Dirty water has to be wrung out of a turning microfibre roller before the pile meets the floor again, and this part does it. The roller is 68 mm across and 440 mm long, with 5 mm of pile; at worst its motor drags the pile past the part with 70 N, at right angles to it. Taking the roller's axis as the datum, a plastic nozzle behind it holds the part level with the axis, in a groove whose floor lies 41.3 mm back and whose mouth lies 35.3 mm back. At mid-length a suction throat 56 mm wide rises through the groove; its front wall has its rear face 37.8 mm behind the axis, and the air's way behind that face must stay open. It is always wet, with mild cleaner and grit. We need 2,000 a year.

A straight, hard edge that never rusts is all this job needs, so it is a flat strip of 1.21 mm stainless 304, laser cut and glued into the groove.

The strip is 440 mm long, like the roller, so no ring of pile stays unwrung. It is 8.8 mm wide: 6 mm sits in the groove and 2.8 mm stands out. The pile's surface is 34 mm from the axis, so the edge presses 1.5 mm into it, under a third of the pile's depth.

At the middle the rear edge is cut back 3.5 mm over 56 mm, level with the back of the throat's front wall, which leaves the air's way open. The strip is weakest there, at 5.3 mm wide. Its share of the drag is 70 x 56 / 440 = 8.9 N. As a beam simply supported over 56 mm it sees about 48 MPa, well under the yield of 304.

The model, in FreeCAD:

```python
"""Scraper. Its rear edge lies on y = 0, and is cut back under the throat."""

import FreeCAD as App
import Part
from FreeCAD import Vector

THIN = 2.5
STRIP = 1.21
ROLLER_Y, ROLLER_D, ROLLER_L = 70, 68, 440
NOZZLE_Y = 34.7
THROAT_X = 28
SCRAPER_Y = 28.7
SCRAPER_BITE = 1.5

width = ROLLER_Y - ROLLER_D / 2 + SCRAPER_BITE - SCRAPER_Y
scraper = Part.makeBox(ROLLER_L, width, STRIP, Vector(-ROLLER_L / 2, 0, 0))

depth = NOZZLE_Y - THIN - SCRAPER_Y
throat = Part.makeBox(2 * THROAT_X, 2 * depth, STRIP, Vector(-THROAT_X, -depth, 0))
throat = throat.makeFillet(2, [e for e in throat.Edges if e.BoundBox.ZLength > STRIP / 2])

result = scraper.cut(throat)
Part.show(result)
```
